This wall closes the left end of a washing tank in which water-based cleaner stands 159 mm deep. The tank's floor and long walls are one 1.2 mm sheet, 521.6 mm wide inside with 1.2 mm inside bend radii, and end flush with this wall's outer face; from the tank's underside their rims lie 267 mm up, turn 13 mm outward and 6.5 mm down, and their lips run on 11.6 mm past that face, while the lid's skirt hangs 14.8 mm outside it. On the inner face, 203 mm up and 85 mm behind the centre line, sits the foot of the lid's stay, which thrusts with up to 345 N parallel to the wall and 23.75 mm away from it; 3,000 are needed a year.

The wall must be tight, finish the rim and hold the stay. It is 1.2 mm DC01, the same thickness as the sheet it is welded to, laser-cut and bent twice.

It stands between the long walls, its outer face flush with their ends, where a seam weld can run from outside. Its lower corners are rounded to 1.2 mm to fit the floor's bends.

The top turns out 13 mm and down 6.5 mm. This rim is 550 mm long, wider than the wall, and so covers both corners of the tank. The wider part starts 1.8 mm outside the wall, clear of the bend. The lip passes the long walls' lips with a gap of 0.2 mm.

The cleaner presses with only 65 N (half of 1.56 kPa on 0.159 x 0.522 m). The stay matters more: 345 N x 23.75 mm is 8.2 N m. How far the flat sheet gives under it is to be tested.

The model, in OpenSCAD:

```openscad
// Tank end. Set into the shell and seam-welded; its outer face is x = 0, its rim turns to +x and covers the corners.

$fn = 96;

THIN = 1.2;
RELIEF = 2.5 * THIN;
TANK_H = 267;
TANK_W = 524;
RIM = 13;
RIM_LIP = 6.5;
INSIDE_Y = TANK_W / 2 - THIN;

// Area inside the bends; its upper corners are the bend centres.
module core() {
    translate([THIN, 0])
        square([RIM - 3 * THIN, TANK_H - 2 * THIN]);
}

// Sheet with square bends, inner radius THIN, running around the core.
module strip() {
    difference() {
        offset(r = 2 * THIN) core();
        offset(r = THIN) core();
    }
}

// Wall, top and lip in one section.
module end_section() {
    intersection() {
        strip();
        union() {
            translate([-2 * THIN, 0])
                square([3 * THIN, TANK_H]);
            translate([-2 * THIN, TANK_H - RIM_LIP])
                square([RIM + 3 * THIN, RIM_LIP + THIN]);
        }
    }
}

// The rim alone, clear of the bend at the wall.
module rim_section() {
    intersection() {
        strip();
        translate([RELIEF - THIN, TANK_H - RIM_LIP])
            square([RIM, RIM_LIP + THIN]);
    }
}

// Front view of the end, with its lower corners rounded.
module outline() {
    hull() {
        for (side = [-1, 1])
            translate([side * (INSIDE_Y - THIN), 2 * THIN])
                circle(r = THIN);
        translate([-INSIDE_Y, TANK_H])
            square([2 * INSIDE_Y, THIN]);
    }
}

union() {
    intersection() {
        rotate([90, 0, 0])
            linear_extrude(height = TANK_W + RIM, center = true)
                end_section();
        translate([-2 * THIN, 0, 0])
            rotate([90, 0, 90])
                linear_extrude(height = RIM + 4 * THIN)
                    outline();
    }
    rotate([90, 0, 0])
        linear_extrude(height = TANK_W + 2 * RIM, center = true)
            rim_section();
}
```
